- Covers a sensor socket in the underside of a handheld-size screen head, and must stay attached when open. Datum: centre of its seat; z outward, y to the head's front.
- Seat: a flat recess 12.7 x 7.7 mm.
- Window to the socket: 8 x 4.4 mm, corners 1.2, centred on (0.6, -0.3). The socket's face is about 1.5 mm behind the seat. The edge of its board is nearer, 1.2 mm behind the seat, and shows in the rearmost 0.45 mm of the window.
- A 1.3 mm hole at (-5.1, -0.3), with 8 mm of free depth behind it.
- The front edge of the seat has a ramp 9 mm wide for a fingernail.
- As the head tilts, a surface passes below: stand out no more than 1.8 mm.
- Opened by children's fingers, closed by a push; dust only, no water.
- Yearly number: 3,000.

One soft moulding in TPE can be plug, hinge and tether together; a rigid door would need a pin and a catch.

The flap is 12.2 x 7.2 mm, which leaves 0.25 mm a side in the recess, and 1.3 mm thick in the middle. Its front lip is undercut over 9 mm, 1 mm deep, so a nail coming down the ramp gets beneath it.

The plug reaches 1.1 mm into the window and stops 0.1 mm short of the board's edge and 0.4 mm short of the socket. It is hollow, and six small ribs make it 0.4 mm tight across the window, so the ribs give rather than the whole block. That holds the flap shut without a latch.

The anchor is a 1.1 mm stem in the 1.3 mm hole, 6.5 mm long with a 1.9 mm barb. Pulled open, the flap slides out until the barb meets the wall, then swings aside. The barb can't be counted on to strip from the mould: it is solid, with three times the section of the 1.1 mm bore round the stem, and a barb that came through there would come through the shell's 1.3 mm hole more easily still. So the mould needs two slides that part along the stem, right up to the flap's underside.

The part in build123d (millimetres):

```python
"""Port flap. Lies on its seat at z = 0 and faces +z; y points to the head's front."""

from build123d import *

PLAY = 0.1  # between mouldings that locate each other
LEAD_IN = 0.3
FLAP_X = 8.2
FLAP_Z = 5.8
FLAP_W = 12.2
FLAP_H = 7.2
FLAP_RIM_T, FLAP_T = 0.7, 1.3
NAIL_W = 9
NAIL_REACH = 1
FLAP_WINDOW, WINDOW_X, WINDOW_Z, FLAP_PLUG = (8, 4.4), 8.8, 5.5, 1.1
ANCHOR_X, ANCHOR_D, ANCHOR_BARB_D, ANCHOR_LENGTH = 3.1, 1.1, 1.9, 6.5  # keeps the opened flap on the shell
UP = (Align.CENTER, Align.CENTER, Align.MIN)
DOWN = (Align.CENTER, Align.CENTER, Align.MAX)

window, anchor = (WINDOW_X - FLAP_X, WINDOW_Z - FLAP_Z), (ANCHOR_X - FLAP_X, WINDOW_Z - FLAP_Z)
with BuildPart() as flap:
    with BuildSketch():
        RectangleRounded(FLAP_W, FLAP_H, 0.6)
        with Locations((FLAP_W / 2, 0)):  # two nicks in the rim
            with GridLocations(0, FLAP_H / 2, 1, 2):
                Rectangle(0.8, 0.6, mode=Mode.SUBTRACT)
    extrude(amount=FLAP_RIM_T)
    with BuildSketch():
        with Locations((0, FLAP_H / 2)):
            RectangleRounded(FLAP_W - 1, FLAP_H - 0.5, 0.6, align=(Align.CENTER, Align.MAX))
    extrude(amount=FLAP_T)
    with Locations((0, FLAP_H / 2)):  # undercuts the lip
        Box(NAIL_W, 2 * NAIL_REACH, FLAP_RIM_T, align=UP, mode=Mode.SUBTRACT)

    # Hollow plug: its six ribs are 0.4 tight in the window
    with BuildSketch():
        with Locations(window):
            RectangleRounded(FLAP_WINDOW[0] + 0.1, FLAP_WINDOW[1] + 0.1, 1.25)
    extrude(amount=-FLAP_PLUG)
    chamfer(flap.edges().group_by(Axis.Z)[0], LEAD_IN)
    with Locations(window):
        with GridLocations(FLAP_WINDOW[0] / 4, FLAP_WINDOW[1] - 0.6, 3, 2):
            Cone(0.47, 0.5, FLAP_PLUG - LEAD_IN, align=DOWN)
    with BuildSketch():
        with Locations(window):
            RectangleRounded(FLAP_WINDOW[0] - 1.8, FLAP_WINDOW[1] - 1.8, 0.5)
    extrude(amount=-FLAP_PLUG, mode=Mode.SUBTRACT)

    # Anchor: it slides out until its barb meets the wall, and the flap swings aside on it
    with Locations(anchor):
        Cylinder(ANCHOR_D / 2, ANCHOR_LENGTH, align=DOWN)
        with Locations((0, 0, -ANCHOR_LENGTH)):
            Cone(ANCHOR_D / 2 - PLAY, ANCHOR_BARB_D / 2, 1.3, align=DOWN)

result = flap.part
```
